This is the upstream half of the pressure shell of a gas purifier trap. It holds sorbent and carries the inlet fitting. Sizes run from the neck face.

- Fitting: 7/16-20 UNF stud, threaded from 2.15 to 15.5 mm deep. Above the thread is a 9.25 mm groove with an 8.92 × 1.83 mm O-ring. Its boss seats on the face out to 14.6 mm diameter, with up to 8.5 kN at 18 N m.
- A soft ring, 18 mm outside, lies on the face round the boss.
- Outlet half: its rim starts at 111.25 mm, 31.75 mm outside and bevelled 1 mm, with a socket 29.2 mm wide and 3.0 mm deep. Its bore is 27.4 mm. It will be the same material as this half. The joint is permanent and gas-tight.
- Wall clips grip a 31.75 mm barrel.
- Room for 50 cc of sorbent deeper than 26 mm.
- 17 bar working, 26 bar proof, up to 100 °C, dry inert gas or hydrogen.
- 4,000 a year.

A long cup with a thick, threaded end suits impact extrusion: the neck stays solid for the port and little metal is cut away. 6061 aluminium extrudes soft, is then heat treated to T6, and can be welded to the other half.

The barrel is 31.75 mm outside and 27.4 mm inside. At 26 bar its 2.18 mm wall sees 2.6 × 27.4 / 4.35 = 16 MPa. A spherical shoulder leads to an 18.3 mm neck, with a 6 mm fillet between them. Beyond 26 mm depth there is room for 50 cc.

The port has a gland 12.45 mm wide at the face and 2.4 mm deep, tapering at 12°, which squeezes the O-ring about 25 %. The remaining seat ring has 46 mm², so 8.5 kN gives 187 MPa, below the T6 yield of 240 MPa.

At the rim, a 29.1 mm spigot centres the halves and backs the weld. It is 3.5 mm long, so it bottoms in the socket and leaves a 0.5 mm root gap. A 1 mm bevel completes the weld groove.

CAD program (OpenSCAD, mm):

```openscad
// Inlet half.

$fn = 96;

BODY_D = 31.75;
BODY_L = 222;
NECK_D = 18.3;
NECK_FILLET = 6;
SHOULDER_Z = 28.5;  // neck face to the shoulder's centre
BORE_D = 27.4;
// centres the halves and backs the weld's root
SPIGOT_D = 29.2;
SPIGOT_L = 3.5;
SPIGOT_PLAY = 0.1;
// a 90 degree groove for the filler
WELD_BEVEL = 1;
ROOT_GAP = 0.5;
THREAD_D = 11.11;
GLAND_D = 12.45;
GLAND_L = 2.4;
GLAND_ANGLE = 12;
EDGE = 0.2;
HALF_L = BODY_L / 2;
GLAND_FOOT_D = GLAND_D - 2 * GLAND_L * tan(GLAND_ANGLE);
RIM_Z = HALF_L - ROOT_GAP / 2;
eps = 0.01;

function arc(centre, r, from, to, steps) =
    [for (i = [0 : steps])
        let (a = from + (to - from) * i / steps)
        centre + r * [cos(a), sin(a)]];

// The room in the body half, open at the spigot's end; z = 0 is the neck face.
module bowl() {
    rotate_extrude()
        intersection() {
            translate([0, SHOULDER_Z]) {
                circle(d = BORE_D);
                square([BORE_D / 2, RIM_Z + SPIGOT_L + eps - SHOULDER_Z]);
            }
            square([BORE_D, HALF_L + SPIGOT_L]);
        }
}

// Gland seat, countersink and thread bore, from the neck face into the room.
module port() {
    rotate_extrude()
        polygon([
            [0, -eps],
            [GLAND_D / 2 + eps * tan(GLAND_ANGLE), -eps],
            [GLAND_FOOT_D / 2, GLAND_L],
            [THREAD_D / 2, GLAND_L + (GLAND_FOOT_D - THREAD_D) / 2],
            [THREAD_D / 2, SHOULDER_Z],
            [0, SHOULDER_Z]
        ]);
}

// Neck, shoulder and barrel, bevelled for the weld; z = 0 is the neck face.
module body_half() {
    fillet_x = NECK_D / 2 + NECK_FILLET;
    reach = BODY_D / 2 + NECK_FILLET;  // shoulder's centre to the fillet's centre
    a = acos(fillet_x / reach);
    fillet_z = SHOULDER_Z - reach * sin(a);

    rotate_extrude()
        polygon(concat(
            [[0, 0], [NECK_D / 2 - EDGE, 0], [NECK_D / 2, EDGE]],
            arc([fillet_x, fillet_z], NECK_FILLET, 180, 180 - a, 16),
            // the fillet ends where the shoulder begins
            [for (i = [1 : 24])
                let (t = -a * (1 - i / 24))
                [BODY_D / 2 * cos(t), SHOULDER_Z + BODY_D / 2 * sin(t)]],
            [
                [BODY_D / 2, RIM_Z - WELD_BEVEL],
                [BODY_D / 2 - WELD_BEVEL, RIM_Z],
                [0, RIM_Z]
            ]
        ));
}

module spigot() {
    r = (SPIGOT_D - SPIGOT_PLAY) / 2;
    rotate_extrude()
        polygon([
            [0, RIM_Z - 1],
            [r, RIM_Z - 1],
            [r, RIM_Z + SPIGOT_L - EDGE],
            [r - EDGE, RIM_Z + SPIGOT_L],
            [0, RIM_Z + SPIGOT_L]
        ]);
}

difference() {
    union() {
        body_half();
        spigot();
    }
    bowl();
    port();
}
```
